This enclosure hangs a weeding robot's left gearmotor under an aluminium deck, keeps wet soil out and leads the motor's heat to the deck; 20 are needed a year. From the wheel axle, the deck's underside is 82 mm up, with M3 nuts 51 mm ahead and 29 mm behind, 6 and 25 mm in from the enclosure's outer face, and a 3 mm dowel midway in each pair; the gearbox spans 16 mm ahead and behind, 15 mm down and 31 mm up, its motor with encoder rises to about 70 mm and reaches 24.7 mm behind the mounting face, and its M3 threads lie 9 mm ahead and behind, 9 mm down and 24 mm up. A 10 x 16 x 4 shaft seal surrounds the axle, a 34 mm hub flange turns 1 mm outside, an inboard lid takes five M3 screws, on firm soil plants pass 25 mm below the axle, and torque on the 120 mm wheel peaks at 1.5 N m.

Heat and a true shaft position call for metal, and 20 a year suits milling from 6061 plate. The pocket is 26 mm deep, 1.3 mm more than the motor needs, with corner radii of at least 4.5 mm for a 9 mm cutter.

The 5 mm floor holds the seal in a 4 mm seat behind a 1 mm lip. It also takes the motor's countersunk screws, which must lie flush because the hub flange sweeps over the lower two. Walls are 3 mm. The underside is 19 mm below the axle.

Ears 6 mm thick stand outside the body, so the deck screws are reached from below. Peak torque loads them with 1.5 N m / 80 mm = 19 N. The wheel then thrusts with 1.5 N m / 60 mm = 25 N at the axle, which adds at most 25 N x 82 mm / 80 mm = 26 N. That makes 44 N at most, little for M3 screws. One dowel hole is 3.03 mm and locates; the other is 3.2 mm and only stops rotation.

Five 9 mm bosses carry the lid. The lower rear corner has none, since the gearbox leaves only 3 mm behind it and 1 mm below.

The model, in build123d:

```python
"""Left housing.

The origin lies on the wheel axle, at the outer face; x points to the rear, y up to the deck and z outward.
So in this program UP means outward, DOWN inboard and BACK up to the deck.
"""

from math import radians, tan
from build123d import *

LEFT, RIGHT = SIDES = (1, -1)
UP = (0, 0, 1)
DOWN = (0, 0, -1)
BACK = (0, 1, 0)
CLEAR = {2.5: 2.9, 3: 3.4, 4: 4.5, 5: 5.5}  # clearance holes
PITCH = {2.5: 0.45, 3: 0.5, 4: 0.7, 5: 0.8, 8: 1.25}
CORE = {2.5: 2.05, 3: 2.5, 4: 3.3, 5: 4.2}  # tap drills
RUN_OUT = 3  # pitches of drilled hole under a blind thread
DOWEL_HOLE_D = 3.03
DOWEL_FREE_D = 3.2
LEAD_IN = 0.5
DECK_Z = 142
AXLE_Z = 60
HOUSING_DEPTH = 31
HOUSING_FRONT = 44
HOUSING_REAR = 22
HOUSING_BELOW = 19
NOSE_R = 32
HEEL_R = 4
AXLE_DROP = DECK_Z - AXLE_Z
WALL, FLOOR_T, BOSS_D, CUTTER_R, HOUSING_EDGE = 3, 5, 9, 4.5, 0.8
EAR_L, EAR_T, EAR_R, EAR_HOLE = 11, 6, 4.1, 7  # the ears are screwed to the deck from below
LID_THREAD = 7
LID_SCREWS = [(-39.5, 77.5), (17.5, 77.5), (17.5, 38), (-39.5, 20), (-22.3, -12.5)]
EAR_US = (-HOUSING_FRONT - EAR_HOLE, HOUSING_REAR + EAR_HOLE)
HOUSING_SCREWS = [(u, -w) for u in EAR_US for w in (6, HOUSING_DEPTH - 6)]
HOUSING_DOWELS = [(u, -HOUSING_DEPTH / 2) for u in EAR_US]
HOUSING_REAMED = ((HOUSING_DOWELS[:1], DOWEL_HOLE_D), (HOUSING_DOWELS[1:], DOWEL_FREE_D))
SEAL, SHAFT_HOLE_D, SINK_D = (10, 16, 4), 11, 6.8  # radial shaft seal: shaft, outside, width
MOTOR_HOLES = [(u, v) for u in (-9, 9) for v in (-9, 24)]
HANGING = (Align.CENTER, Align.CENTER, Align.MAX)


def at(x, y, z, way=UP, across=None):
    """A place whose z axis points along way."""
    return Location(Plane((x, y, z), z_dir=way, x_dir=across or ((0, 1, 0) if abs(way[0]) > 0.5 else (1, 0, 0))))


def bore(d, depth, point=False):
    """Cuts a hole down from each current location, with or without the drill's point."""
    Cylinder(d / 2, depth, align=HANGING, mode=Mode.SUBTRACT)
    if point:
        with Locations((0, 0, -depth)):
            Cone(0, d / 2, d / 2 / tan(radians(59)), align=HANGING, mode=Mode.SUBTRACT)


def blind_thread(d, depth):
    bore(d, depth)
    bore(CORE[d], depth + RUN_OUT * PITCH[d], point=True)


def lead_in(d, size=LEAD_IN):
    Cone(d / 2, d / 2 + size, size, align=HANGING, mode=Mode.SUBTRACT)


def housing_outline(inset=0.0):
    with BuildSketch() as outline:
        with Locations((inset - HOUSING_FRONT, inset - HOUSING_BELOW)):
            Rectangle(HOUSING_FRONT + HOUSING_REAR - 2 * inset, HOUSING_BELOW + AXLE_DROP - 2 * inset, align=Align.MIN)
        fillet(outline.vertices().group_by(Axis.Y)[0].sort_by(Axis.X)[0], NOSE_R - inset)
        fillet(outline.vertices().group_by(Axis.Y)[0].sort_by(Axis.X)[-1], CUTTER_R - inset + WALL if inset else HEEL_R)
    return outline.sketch


def housing_with_ears():
    with BuildSketch() as outline:
        add(housing_outline())
        with Locations((-HOUSING_FRONT - EAR_L, AXLE_DROP - EAR_T)):
            Rectangle(HOUSING_FRONT + HOUSING_REAR + 2 * EAR_L, EAR_T, align=Align.MIN)
        fillet(outline.vertices().group_by(Axis.Y)[-2].sort_by(Axis.X)[1:3], EAR_R)
    return outline.sketch


def housing_room(inset=0.0):
    """The housing's opening, between its walls and screw bosses."""
    with BuildSketch() as room:
        add(housing_outline(WALL + inset))
        with Locations(*LID_SCREWS):
            Circle(BOSS_D / 2 + inset, mode=Mode.SUBTRACT)
        offset(amount=inset - CUTTER_R)
        offset(amount=CUTTER_R - inset)
    return room.sketch


side = LEFT

with BuildPart() as case:
    extrude(housing_with_ears(), amount=-HOUSING_DEPTH)
    chamfer(case.edges().group_by(Axis.Z)[-1], HOUSING_EDGE)
    extrude(Pos(0, 0, -FLOOR_T) * housing_room(), amount=-HOUSING_DEPTH, mode=Mode.SUBTRACT)
    bore(SHAFT_HOLE_D, FLOOR_T)
    with Locations(at(0, 0, -FLOOR_T, DOWN)):
        bore(SEAL[1], SEAL[2])
        lead_in(SEAL[1])
    with Locations(*MOTOR_HOLES):
        CounterSinkHole(CLEAR[3] / 2, SINK_D / 2, FLOOR_T, counter_sink_angle=90)
    with Locations(*[at(u, v, -HOUSING_DEPTH, DOWN) for u, v in LID_SCREWS]):
        blind_thread(3, LID_THREAD)
    for spots, d in ((HOUSING_SCREWS, CLEAR[3]), *HOUSING_REAMED):
        with Locations(*[at(u, AXLE_DROP, w, BACK) for u, w in spots]):
            bore(d, EAR_T + 1)
    if side == RIGHT:
        mirror(about=Plane.YZ, mode=Mode.REPLACE)

result = case.part
```
